- The part closes the top of a small satellite's board stack and carries the top solar panel, a 1.6 mm circuit board 90 mm across.
- Datum: centre of the main board's upper face. That board is 84 mm square.
- Below: four spacers, 5 mm in diameter and 10 mm tall, at x and y of ±38 mm. M2.5 screws run through panel, frame and spacers.
- The panel's underside may lie at most 11.9 mm above the datum.
- Through the middle pass a jack, 11 mm tall, out to x = 41.5 and from y = -6 to 2, and a socket, 12.5 mm tall, out to x = 41 and from y = 16 to 26.
- Flat cables run down all four sides, 45.5 mm from the centre, and start to turn in under the board 1.1 mm below the datum.
- Bare solder lands lie under the panel, out to y = ±40.3 where x is within ±19, and out to x = ±33 where y is 25 to 31.
- Loose wire or film must not get in over the board from the sides.
- Launch at 30 g; one a year.

Two jobs shape it: a flat seat for the panel and a closed side. So it is a shallow tray turned upside down, milled from one piece of 6061 and anodised.

The top is 1.5 mm thick. On the 10 mm spacers it puts the panel's underside at 11.5 mm, inside the 11.9 allowed. A skirt 1.5 mm thick hangs 11 mm down and ends 1 mm below the board's face, outside its edge, so the screws clamp on the spacers and never on the skirt.

Outside, the frame is 90.6 mm square, which just clears the flat cables. Inside it has 1.8 mm to the board's edge.

The skirt's length closes the side. At 9.5 mm it would end 0.5 mm above the board's face, and thin wire or film could slip through that slot and the 1.8 mm gap beside the board. At 11 mm it covers the slot: what comes straight in under the skirt meets the board's edge or passes beneath the board, and the gap opens only downward. The skirt still ends 0.1 mm above the place where the cables turn in.

The window is a cross of two 84 × 64 mm openings. Its arms reach 42 mm from the centre, so jack and socket pass and the panel's lands stay clear. It leaves a solid pad in each corner for the 2.7 mm screw holes, joined by a narrow rim. Inner corners have a 3.2 mm radius for the cutter.

CAD program (CadQuery, mm):

```python
"""Top frame. Z = 0 is the underside of its top plate, 10 mm above the main board's upper face; Z points up."""

import cadquery as cq

STACK = 38  # half the side of the screw square
STACK_AT = [(x, y) for x in (-STACK, STACK) for y in (-STACK, STACK)]
LID_HALF, LID_T, LID_WALL, LID_SKIRT, LID_WINDOW = 45.3, 1.5, 1.5, 11, (84, 64)  # the skirt ends 1 below the main board's upper face, and so closes the side
CLEAR = {1.6: 1.8, 2: 2.2, 2.5: 2.7, 3: 3.4}


def make_top_frame():
    lid = (
        cq.Workplane("XY", origin=(0, 0, -LID_SKIRT))
        .rect(2 * LID_HALF, 2 * LID_HALF)
        .extrude(LID_SKIRT + LID_T)
        .edges("|Z")
        .fillet(3.2 + LID_WALL)
    )
    cavity = (
        cq.Workplane("XY")
        .rect(2 * (LID_HALF - LID_WALL), 2 * (LID_HALF - LID_WALL))
        .extrude(-LID_SKIRT)
        .edges("|Z")
        .fillet(3.2)
    )
    length, width = LID_WINDOW
    window = (  # a cross, clear of every solder land under the solar panel
        cq.Workplane("XY")
        .rect(length, width)
        .extrude(LID_T)
        .union(cq.Workplane("XY").rect(width, length).extrude(LID_T))
        .edges("|Z")
        .fillet(3.2)
    )
    return (
        lid.cut(cavity)
        .cut(window)
        .faces(">Z")
        .workplane(origin=(0, 0, 0))
        .pushPoints(STACK_AT)
        .hole(CLEAR[2.5])
    )


result = make_top_frame()
```
